Each end of a 38 mm toothed bar carries a head that makes it a piston in a 40 mm bore at up to 10 bar. From the bar's end face a spigot, 18.96 mm across, stands out 8 mm, with an M6 thread for an M6 × 16 button-head screw on a 1 mm bonded seal. The head carries a 30 × 40 × 7 lip seal, a slit plastic guide ring 36 mm inside and 8 mm long, and on some heads a 32 × 20 × 2 ring magnet against the bar. Its outer face is struck through a hardened disc, 20 × 2.5, lying on a plastic ring 21 mm across and 5 long, which needs a catch; then a stop sleeve, 21 to 25.9 mm across, presses on it with 2.5 kN. No more than 24 mm may be used beyond the bar's end. At 1,600 a year, all heads are alike.

All the features are round and share one axis, so the head is turned from 6061 bar. Pilot, guide seat and seal groove are cut in one holding, which keeps the seal central on the bar; anodising follows.

The body is 39.6 mm across, 0.2 mm clear of the bore on each side, so the guide ring carries the side load. The ring sits on an open step and is trapped by the bar. The spigot meets the pilot's floor while the faces are still 0.2 mm apart, so the screw clamps the head and not the ring or the magnet.

In the outer face a 21 mm seat, 7.5 mm deep, takes disc and plastic ring flush, with a groove at its foot as the catch. The screw seats deeper, in an 11.5 mm pocket. The sleeve bears outside the seat on about 160 mm²: 2,513 / 160 = 16 MPa. The head is 21.3 mm long.

The part in CadQuery (millimetres):

```python
"""Piston head. Its outer face lies on z = 0, and the bar's end face at z = 21.5."""

import cadquery as cq

SEAM = 0.3  # chamfer round each joint face
LEAD = 0.5  # lead-in of seats and spigots
BORE = 40
TIE_CLEAR = 6.6
SPIGOT_D = 19
SPIGOT_L = 8
HEAD_D, HEAD_L, HEAD_GAP = 39.6, 21.3, 0.2  # piston head
HEAD_SEAL = (30, BORE, 7)  # lip seal: inside, outside, high
HEAD_GROOVE_Z, HEAD_GROOVE_W = 3, 8
HEAD_POCKET_D, HEAD_POCKET_DEPTH = 11.5, 10.5
BUFFER = (12, 21, 5)  # acetal ring in each head's face: inside, seat, long
SHOE_T = 2.5
HEAD_PILOT_Z = HEAD_L + HEAD_GAP - SPIGOT_L
GUIDE_ID = 36
GUIDE_L = 8
GUIDE_PLAY = 0.05
MAGNET_L = 2
MAGNET_ROOM = 32.5
BARB = 0.3
BARB_L = 2
BARB_ROOM = 0.1

step, step_z = GUIDE_ID - GUIDE_PLAY, HEAD_L - GUIDE_L
seat_depth = SHOE_T + BUFFER[2]
inner_edge = cq.selectors.RadiusNthSelector(0)

part = (
    cq.Workplane("XY")
    .circle(HEAD_D / 2)
    .extrude(step_z)
    .faces("<Z").edges().chamfer(LEAD)
    .faces(">Z").workplane()
    .circle(step / 2)
    .extrude(GUIDE_L)
    .faces(">Z").edges().chamfer(SEAM)
)

groove = (
    cq.Workplane("XY", origin=(0, 0, HEAD_GROOVE_Z))
    .circle((HEAD_D + 1) / 2)
    .circle(HEAD_SEAL[0] / 2)
    .extrude(HEAD_GROOVE_W)
)
part = part.cut(groove)

# The seat of an acetal ring, with the groove for its barb at the foot.
barb_groove = (
    cq.Workplane("XY", origin=(0, 0, seat_depth - BARB_L - BARB_ROOM))
    .circle(BUFFER[1] / 2 + BARB + BARB_ROOM)
    .extrude(BARB_L + BARB_ROOM)
)
part = (
    part.faces("<Z").workplane()
    .hole(BUFFER[1], seat_depth)
    .faces("<Z").edges(inner_edge).chamfer(SEAM)
    .cut(barb_groove)
    .faces("<Z").workplane()
    .hole(HEAD_POCKET_D, HEAD_POCKET_DEPTH)
    .faces("<Z").workplane()
    .hole(TIE_CLEAR, HEAD_L)
)

part = (
    part.faces(">Z").workplane()
    .hole(MAGNET_ROOM, MAGNET_L)
    .faces(">Z").workplane(offset=-MAGNET_L)
    .hole(SPIGOT_D, HEAD_L - MAGNET_L - HEAD_PILOT_Z)
    .faces("|Z").faces(">Z[-2]").edges(inner_edge).chamfer(LEAD)
)

result = part
```
